- Holds a gear rack to an aluminium ram from inside one of the ram's T-slots.
- Slot: mouth 8.2 wide, lips 4.5 thick, behind them 16.5 wide and 8.5 deep. It is open at the ram's end.
- Rack: 1,250 long, with ten M6 screws, the first 62.5 mm from its end and then every 125 mm. They reach 6.5 mm beyond the inner face of the lips.
- Drive force along the rack: 7,140 N at peak, carried by friction under the screws.
- The screws are put in blind, from outside.
- Vibration and wood dust; the joint stays closed for the machine's life.
- 150 a year.

Ten loose nuts would each have to be fished into line with a hole that nobody can see. One bar with all ten threads slides in from the end and is in place once the first screw catches.

It is bright steel flat of 15 x 6 mm, sawn to 1,250 mm, drilled and tapped. In the 16.5 mm slot it has 0.75 mm of play on each side, enough to slide but not to turn. At 6 mm thick it gives an M6 screw one diameter of thread, and the screw's tip still ends 2 mm short of the slot's floor.

At a friction of 0.15, the peak force asks 7,140 / (10 x 0.15) = 4.8 kN of each screw. The bar touches the lips over 6.8 mm of its width. Even if it spread each screw's force over only 30 mm of its length, the soft aluminium would see 4,760 / (6.8 x 30) = 23 MPa.

The part in CadQuery (millimetres):

```python
"""Rack slot bar."""

import cadquery as cq

RACK_SCREW_PITCH = 125
Z_RACK_L = 1250
SLOT_BAR = (15, 6)


def slot_bar(length):
    return (
        cq.Workplane("XY")
        .box(length, *SLOT_BAR, centered=(True, True, False))
        .translate((0, 0, -SLOT_BAR[1]))
        .faces(">Z")
        .workplane(origin=(0, 0, 0))
        .rarray(RACK_SCREW_PITCH, 1, length // RACK_SCREW_PITCH, 1)
        .hole(6)
    )


result = slot_bar(Z_RACK_L)
```
